Design the outer cover of a robot vacuum's left wheel gearbox, an arm that drops 22° about its pivot. Datum: pivot axis; x toward the axle, y up, z outward.

- Case rim: z 12.2, wall 1.6, outline radius 15 at the pivot and 22.6 at the axle (54, 0). Bosses with 1.7 holes at (22, ±20.6) and (78.6, 0).
- Gear pins, 2 mm, at (12.5, 0) and (30, 0), ending at z 14.8.
- Axle bush 6 × 9 × 4, starting at z 12.2.
- Motor pinion on the pivot axis ends at z 7.1; it mustn't creep off.
- Chassis bearing on the pivot: bore 8.4, z 19.2 to 21.4.
- Spring: 12.2 N toward +x at (0.8, 28, 13.7).
- At full drop, an edge at (12.8, 21, 13.7) stops the arm with 10 N, and a switch lever at (9.4, 24, 3.5) must be pressed.

Dusty floors. 60,000 a year.

One ABS moulding can close the case, carry three shaft ends and take the spring. The plate is 2 mm thick. A 1 mm rib laps 1.2 mm into the case to keep dust out.

The spring pulls on an upright horn, 8 × 3 mm, with a 2 mm eye. Where it leaves the case's outline it bends at 12.2 × (28 − 15) / 32 = 5 MPa, which is low for ABS. The horn's edge lies 4 mm from its centreline, so it meets the stop at exactly 22°. A 3.3 mm peg reaches inward from the horn to press the switch.

The pivot stub is 8 mm across, with 0.4 mm of play in its bearing, and is cored to keep its wall even. Behind it, a 3 mm post ends 0.5 mm from the pinion and holds it on its shaft.

Blind 2.05 mm bores hold the gear pins. The bush presses into 8.94 mm, under a closed end.

The part in OpenSCAD (millimetres):

```openscad
// Left wheel cover.

$fn = 96;

WALL = 2;
THIN = 1.6;
DRAFT = 1;
RIB_DRAFT = 0.6;
PRESS = 0.06;
SMALL_CLEAR = 2.4;
SMALL_BOSS = 5;
PIN_D = 2;
ARM_X = 119;
WHEEL_STAGES = [[0.5, 10, 40], [0.7, 10, 40], [0.8, 12, 48]];  // module, pinion, wheel: 64 to 1
function gear_x(k) = k == 0 ? 0 :
    let (s = WHEEL_STAGES[k - 1]) gear_x(k - 1) + s[0] * (s[1] + s[2]) / 2;
GEAR_X = [for (k = [0:3]) gear_x(k)];
ARM_L = GEAR_X[3];
CASE_R = [15, 22.6];
CASE_RIM = 12.2;
CASE_EARS = [[22, 20.6], [22, -20.6], [ARM_L + 24.6, 0]];
STUB_R = 4;
HORN_HALF = 4;
HORN_T = 3;
HORN_EYE = [0.8, 28];
HORN_PEG = [-1.8, 25];
HORN_PEG_D = 3.4;
SMALL_BUSH = [6, 9, 4];
WELL_X = [100.4, 138];
MOTOR_AHEAD = 7.1;

eps = 0.01;
top = CASE_RIM + WALL;
pins = [for (k = [1:2]) [GEAR_X[k], 0]];
shoulder = WELL_X[1] - ARM_X + 0.05;

function lean(height, draft = DRAFT) = height * tan(draft);

module at(places) {
    for (p = places) translate(p) children();
}

// The case's outline, drawn in by inset: two circles and their common tangents.
module case_outline(inset = 0) {
    hull() {
        circle(CASE_R[0] - inset, $fn = 192);
        translate([ARM_L, 0]) circle(CASE_R[1] - inset, $fn = 192);
    }
}

// A round boss that is d across at its top, which may point down; its root runs into the wall.
module post(root, top, d, draft = RIB_DRAFT) {
    h = abs(top - root) + eps;
    translate([0, 0, top])
        rotate([top > root ? 180 : 0, 0, 0])
            cylinder(h = h, d1 = d, d2 = d + 2 * lean(h, draft));
}

// A blind hole upward from its mouth, with a lead-in chamfer there.
module bore(d, mouth, end, lead = 0.3) {
    rotate_extrude()
        polygon([[0, mouth - eps], [d / 2 + lead, mouth - eps], [d / 2 + lead, mouth],
                 [d / 2, mouth + lead], [d / 2, end], [0, end]]);
}

module plate() {
    translate([0, 0, CASE_RIM]) linear_extrude(WALL) {
        case_outline();
        at(CASE_EARS) circle(d = SMALL_BOSS + 0.6);
    }
    translate([0, 0, CASE_RIM - 1.2]) linear_extrude(1.2 + eps) difference() {
        case_outline(THIN + 0.1);
        case_outline(THIN + 1.1);
    }
}

// the horn takes the spring and meets the stop at the end of the drop, where its peg presses the switch
module horn() {
    translate([0, 0, CASE_RIM]) linear_extrude(HORN_T)
        polygon([[HORN_HALF, 8], [HORN_HALF, HORN_EYE[1] + 1], [HORN_HALF - 2, HORN_EYE[1] + 3.5],
                 [2 - HORN_HALF, HORN_EYE[1] + 3.5], [-HORN_HALF, HORN_EYE[1] + 1], [-HORN_HALF, 8]]);
    translate(HORN_PEG) post(CASE_RIM, 0, HORN_PEG_D - 0.1);
}

module stub() {
    rotate_extrude()
        polygon([[0, top - eps], [STUB_R + 1.2, top - eps], [STUB_R + 1.2, top],
                 [STUB_R + 1.1, shoulder], [STUB_R, shoulder], [STUB_R, shoulder + 2.7],
                 [STUB_R - 0.3, shoulder + 3], [0, shoulder + 3]]);
}

difference() {
    union() {
        plate();
        horn();
        stub();
        post(CASE_RIM, MOTOR_AHEAD + 0.5, 3);
        at(pins) translate([0, 0, CASE_RIM - 0.2]) cylinder(h = 2 * WALL + 0.2, d = 4.6);
        translate([ARM_L, 0]) post(top, CASE_RIM + SMALL_BUSH[2] + 1.4, SMALL_BUSH[1] + 3.6, DRAFT);
    }
    translate([HORN_EYE[0], HORN_EYE[1], CASE_RIM - eps]) cylinder(h = HORN_T + 2 * eps, d = 2);
    translate([0, 0, top])
        cylinder(h = shoulder + 3 - top + eps, r1 = 2.4 - lean(shoulder + 3 - top), r2 = 2.4 + lean(eps));
    at(pins) bore(PIN_D + 0.05, CASE_RIM - 0.2, top + 0.8);
    translate([ARM_L, 0]) bore(SMALL_BUSH[1] - PRESS, CASE_RIM, CASE_RIM + SMALL_BUSH[2]);
    at(CASE_EARS) translate([0, 0, CASE_RIM - eps]) cylinder(h = WALL + 2 * eps, d = SMALL_CLEAR);
}
```
